Needed: the fixed pin on which a heavily loaded planet gear turns, in the slow stage of a crawler's travel drive. 1,600 a year.

1. One end goes into a blind hole in the drive's housing, 16 H7 and 10.5 mm deep, with a 0.6 mm chamfer at its mouth.
2. The other end is borne in a 12 mm thick plate with a 16 H7 through hole, which has a 0.6 mm chamfer on the near side. The plate's near face is 42.3 mm from the housing's face. It is slid on over four pins at once, after the gears.
3. Needle cages of 20 mm bore run directly on the pin over the planet's 40 mm width.
4. The planet loads the pin with 12.7 kN, spread over that width, in either direction.
5. It is oil-lubricated and must not turn or creep.

The two ends need different fits. The housing end is 16.04 mm, pressed to its shoulder, so the pin can't turn or creep. The plate end is 15.98 mm, since the plate has to go over four pins together. Both ends have 1 mm lead-in chamfers.

Between them is the 20 mm raceway, 42.2 mm long. That is 0.1 less than the gap, so the pins can't hold the plate off its seat.

Each end takes 6.35 kN. With the load spread over 40 mm, the moment at mid-length is about 102 N m, or 130 MPa in 20 mm. Less the chamfers, about 8.4 mm of each 10 mm spigot bears, at about 47 MPa.

Needles call for a hard surface over a tough core, so the pin is turned from 16MnCr5, case-hardened, and ground on raceway and spigots.

The part in FreeCAD (millimetres):

```python
"""Second planet pin. Borne at both ends: pressed to its shoulder in the housing, whose face is at z = 0, and a close fit in the plate. The needles run on it."""

import math
import FreeCAD as App
import Part
from FreeCAD import Vector

SLOW_W = 40
NEEDLE = (20, 26, 20)
THRUST_WASHER = (20, 35, 1)
SPINDLE_END = 0
PLANET_PLAY = 0.3
POST_SPIGOT = (16, 10)
SLOW_Z = SPINDLE_END + THRUST_WASHER[2]
CAGE_FLOOR = SLOW_Z + SLOW_W + THRUST_WASHER[2] + PLANET_PLAY  # the plate's near face
PRESS = 0.02
TIGHT = 0.01


def corners(profile):
    """The points of a profile. A corner given as (r, z, c) is chamfered by c."""
    points = []
    for before, (r, z, *c), after in zip(profile[-1:] + profile[:-1], profile, profile[1:] + profile[:1]):
        for other in (before, after) if c else ():
            share = c[0] / math.dist((r, z), other[:2])
            points.append((r + (other[0] - r) * share, z + (other[1] - z) * share))
        if not c:
            points.append((r, z))
    return points


def section(profile):
    """The half section of a turned piece."""
    points = [Vector(r, 0, z) for r, z in corners(profile)]
    return Part.Face(Part.makePolygon(points + points[:1]))


POST_TAIL_R, POST_HEAD_R, POST_END = POST_SPIGOT[0] / 2 + PRESS, POST_SPIGOT[0] / 2 - TIGHT, CAGE_FLOOR - 0.1
POST = [(0, SPINDLE_END - POST_SPIGOT[1]), (POST_TAIL_R, SPINDLE_END - POST_SPIGOT[1], 1), (POST_TAIL_R, SPINDLE_END, 0.4), (NEEDLE[0] / 2, SPINDLE_END),
        (NEEDLE[0] / 2, POST_END, 0.4), (POST_HEAD_R, POST_END, 0.4), (POST_HEAD_R, POST_END + POST_SPIGOT[1], 1), (0, POST_END + POST_SPIGOT[1])]

pin = section(POST).revolve(Vector(0, 0, 0), Vector(0, 0, 1), 360)

result = pin
Part.show(result)
```
